- White cover over the electronics of a small linear drive. It should look like a piano key and come off without undoing a screw.
- Frame: X along the drive, Z toward the cover, mm.
- To cover: X 8 to 98.
- Housing: 15 wide, top at Z 7, to X 51. Each side has a groove 0.45 deep from Z 4.6 to 5.6, running from X 8 to 35.
- Behind the housing, from X 4.5 to 8, a load cell 10 in diameter lies on the drive's axis, which is Y 0, Z 0. The cover must clear it.
- Circuit board flush with that top, from X 9.1 to 39.4, 13 wide, parts under 2 high. Only its edges may be touched, and the cover has to hold it down.
- Four screw heads, 3 in diameter, stand on the housing's front face, to X 52.6. The upper two are at Z 5.3, 5.8 to each side.
- Flat plate from X 52 to 97, 6.6 wide, top at Z 8.5, with an ear that reaches back to X 47.5 and 4.5 to one side.
- A lever 13 wide comes to X 100.5 when the rod is in.
- Handled indoors; 50 a year.

The cover is a shallow box with round edges, 17.4 wide and 92.9 long. Inside it is 15.3 wide, 0.15 clear of the housing on each side, and its end walls just enclose X 8 to 98. The roof rests on the housing's top and the board's edges, with a hollow 2 mm high over the parts. A pad at X 95 bears on the plate.

It holds by two barbs that reach 0.3 into the grooves. Their slopes are gentle going on and steeper coming off, and a notch beside them takes a blade. Two stops in front of the screw heads keep the cover from sliding back.

I print it in PLA on its outer face, which then needs only filling and paint. That makes the skirts bend across the layers, the weak way. So a relief 20 mm long over the barbs thins the roof to 0.8 and lets it spring too, and its corners have a radius of 1.8. There, from X 16 to 36, the roof doesn't touch the board; it holds it down by the edges near both ends.

CAD program (build123d, mm):

```python
"""Thumb key."""

from build123d import *

drive_length = 104
cell_body_d = 10
housing_width = 15
housing_top = 7
ledge_width = 13.2
snap_high = 5.6
flange_front = 51
tube_front = 98
backing_t = 1.5
backing_top = housing_top + backing_t
key_width, key_hem, key_top, key_wall, key_room = 17.4, 4.4, 10, 1.2, 9
thumb_key_span = (6.7, 99.6)
key_corner, key_round, key_lip, key_play = 3, 2.6, 6.8, 0.15
barb_rear, barb_length, barb_height, key_stop, key_rest = 23, 6, 0.3, flange_front + 2.8, tube_front - 3
barb_relief, pry_notch = (20, 2.2), (4, 0.8)  # length, height
relief_r = 1.8  # the skirts bend across their layers, so their roots are round
driver_width = ledge_width - 0.2


def drilled(start, way, d, depth):
    return Solid.make_cylinder(d / 2, depth, Plane(start, z_dir=way))


def key_cover(rear, front):
    with BuildPart() as key:
        with BuildSketch(Plane.XY.offset(key_hem)):
            with Locations(((rear + front) / 2, 0)):
                RectangleRounded(front - rear, key_width, key_corner)
        extrude(amount=key_top - key_hem)
        fillet(key.edges().group_by(Axis.Z)[-1], key_round)
        with BuildSketch(Plane.XY.offset(key_hem)):
            with Locations(((rear + front) / 2, 0)):
                RectangleRounded(front - rear - 2 * key_wall, housing_width + 2 * key_play, 0.5 if rear > 5 else 1.8)
        extrude(amount=housing_top - key_hem, mode=Mode.SUBTRACT)
        with BuildSketch(Plane.XY.offset(housing_top)):  # room over the board, whose edges the key holds down
            with Locations(((rear + front) / 2, 0)):
                RectangleRounded(front - rear - 4, driver_width - 0.8, 1)
        extrude(amount=key_room - housing_top, mode=Mode.SUBTRACT)
        add(drilled((0, 0, 0), (1, 0, 0), cell_body_d + 1, drive_length + 5), mode=Mode.SUBTRACT)
        with BuildSketch(Plane.XZ):  # the lip clears the lever
            Polygon((tube_front - 1, key_hem), (drive_length - 2.5, key_lip), (drive_length + 5, key_lip), (drive_length + 5, key_hem))
        extrude(amount=key_width, both=True, mode=Mode.SUBTRACT)
        wall, barb = housing_width / 2 + key_play, housing_width / 2 - barb_height
        barb_section = [(wall, key_hem), (wall - 0.1, key_hem), (barb, snap_high - barb_height), (wall, snap_high + key_play)]  # on at 21 degrees, off at 45
        with BuildSketch(Plane.YZ.offset(barb_rear + barb_length / 2)) as relief:  # lets skirts and roof spring
            with Locations((0, housing_top)):
                Rectangle(2 * wall, barb_relief[1], align=(Align.CENTER, Align.MIN))
            fillet(relief.vertices().group_by(Axis.Y)[-1], relief_r)
        extrude(amount=barb_relief[0] / 2, both=True, mode=Mode.SUBTRACT)
        with Locations((barb_rear - 1, 0, key_hem)):  # for a blade
            Box(pry_notch[0], key_width, pry_notch[1], align=(Align.MAX, Align.CENTER, Align.MIN), mode=Mode.SUBTRACT)
        for side in (-1, 1):  # barbs and stops
            with BuildSketch(Plane.YZ.offset(barb_rear)):
                Polygon(*[(side * y, z) for y, z in barb_section])
            extrude(amount=barb_length, dir=(1, 0, 0))
            with Locations((key_stop, side * (wall - 1.5), key_room)):
                Box(2, 3, key_room - snap_high, align=(Align.CENTER, Align.CENTER, Align.MAX))
        with Locations((key_rest, 0, key_room)):  # rests on the track plate
            Box(3, 2 * wall, key_room - backing_top, align=(Align.CENTER, Align.CENTER, Align.MAX))
    return key.part


result = key_cover(*thumb_key_span)
```
